At the free end of a crawler's brush hood, a plate must close the hood against dust and carry the last bearing of the brush shaft, a sealed 626-2RS of 6 x 19 x 6 mm that lies between 3 and 9 mm inward of the plate's outer face. The far bearing stops the shaft from moving away from this plate, and over 40 K the plastic hood and the aluminium shaft grow about 0.4 mm apart. The hood is 75 mm wide inside with its roof 33 mm above the shaft, and is screwed on 11 mm inward of the same face, at ±27 mm through the roof and 24.5 mm above the shaft through the walls. The brush is 57 mm across and presses on the glass with only 2.5 N; we make 30 a year.

With 2.5 N on the brush, strength is no question here; heat is. If both bearings were held endwise, the 0.4 mm of unequal growth would load them. This one floats: its seat is 6.6 mm deep for a 6 mm bearing, so it has 0.6 mm to the floor when the hood shrinks, and can stand slightly proud when the hood grows.

The seat is bored to 19.02 mm after printing, since a sliding fit needs a truer bore than a print gives. A recess of 15 mm in its floor keeps clear of the inner ring, and 1.5 mm of skin beyond it shuts out dust from outside. Toward the brush the seat is open, and the bearing's own seals must keep the dust out.

A boss 26 mm in diameter and 9 long carries the seat on a 4 mm plate. A rim 16 mm deep takes the hood's screws, cut to a 61 mm circle so that the bristles run free. It is printed in ASA, which stands the sun.

The model, in CadQuery:

```python
"""Bearing end. Seat for a 626 bearing."""

import cadquery as cq

SIDES = (-1, 1)
INSERT_D = 4
INSERT_LONG = 5
TAPPING_PILOT = 1.8
LEAD = 0.4
PRINT_PLAY = 0.2
BEARING_626 = (6, 19, 6, 10.2)
PIVOT_Z = 74.5
CHEEK_R = 10
BRUSH_D = 57
BRUSH_Z = BRUSH_D / 2
HOOD_W = 80
HOOD_WALL = 2.5
HOOD_ROOF = 3
FRONT_SKIRT = 9
HOOD_TOP = PIVOT_Z - CHEEK_R - BRUSH_Z
ROOF_SCREW_IN, ROOF_SCREW_Y, WALL_SCREW_Z = 11, 27, 24.5
END_T, END_RIM, END_RIM_Z, END_ROOM_D = 4, 16, 14, 61
END_BOSS_D, END_BOSS_L, END_SEAT_D, END_RELIEF_D = 26, 9, 19.02, 15  # H7 seat
END_FLOAT = 0.6  # the bearing can slide this far to the seat's floor: hood and shaft grow about 0.4 apart over 40 K


def end_plate():
    """What both ends of the hood share: origin on the brush's axis in the outer face, the rim toward +x."""
    width, top = HOOD_W - 2 * (HOOD_WALL + PRINT_PLAY), HOOD_TOP - HOOD_ROOF
    room = cq.Workplane("YZ").circle(END_ROOM_D / 2).extrude(END_RIM)
    rim = (
        cq.Workplane("YZ")
        .center(0, (top + END_RIM_Z) / 2)
        .rect(width, top - END_RIM_Z)
        .extrude(END_RIM)
        .cut(room)
        .faces(">X")
        .edges("<Y or >Y or >Z")
        .chamfer(0.8)
    )
    web = (
        cq.Workplane("YZ")
        .center(0, (top - FRONT_SKIRT) / 2)
        .rect(width, top + FRONT_SKIRT)
        .extrude(END_T)
    )
    boss = cq.Workplane("YZ").circle(END_BOSS_D / 2).extrude(END_T)
    plate = rim.union(web).union(boss)

    roof_holes = (
        cq.Workplane("XY", origin=(0, 0, top))
        .pushPoints([(ROOF_SCREW_IN, s * ROOF_SCREW_Y) for s in SIDES])
        .circle(INSERT_D / 2)
        .extrude(-(INSERT_LONG + 1.5))
    )
    plate = plate.cut(roof_holes)
    for s in SIDES:
        wall_hole = (
            cq.Workplane("XZ", origin=(ROOF_SCREW_IN, s * width / 2, WALL_SCREW_Z))
            .circle(TAPPING_PILOT / 2)
            .extrude(8, both=True)
        )
        plate = plate.cut(wall_hole)
    return plate


blank, floor = end_plate(), END_BOSS_L - BEARING_626[2] - END_FLOAT
r = END_SEAT_D / 2
boss = cq.Workplane("YZ").circle(END_BOSS_D / 2).extrude(END_BOSS_L)
seat = (
    cq.Workplane("XY")
    .polyline([
        (floor - 0.9, 0),
        (END_BOSS_L, 0),
        (END_BOSS_L, r + LEAD),
        (END_BOSS_L - LEAD, r),
        (floor, r),
        (floor, END_RELIEF_D / 2),
        (floor - 0.9, END_RELIEF_D / 2),
    ])
    .close()
    .revolve(360, (0, 0, 0), (1, 0, 0))
)

result = blank.union(boss).cut(seat)
```
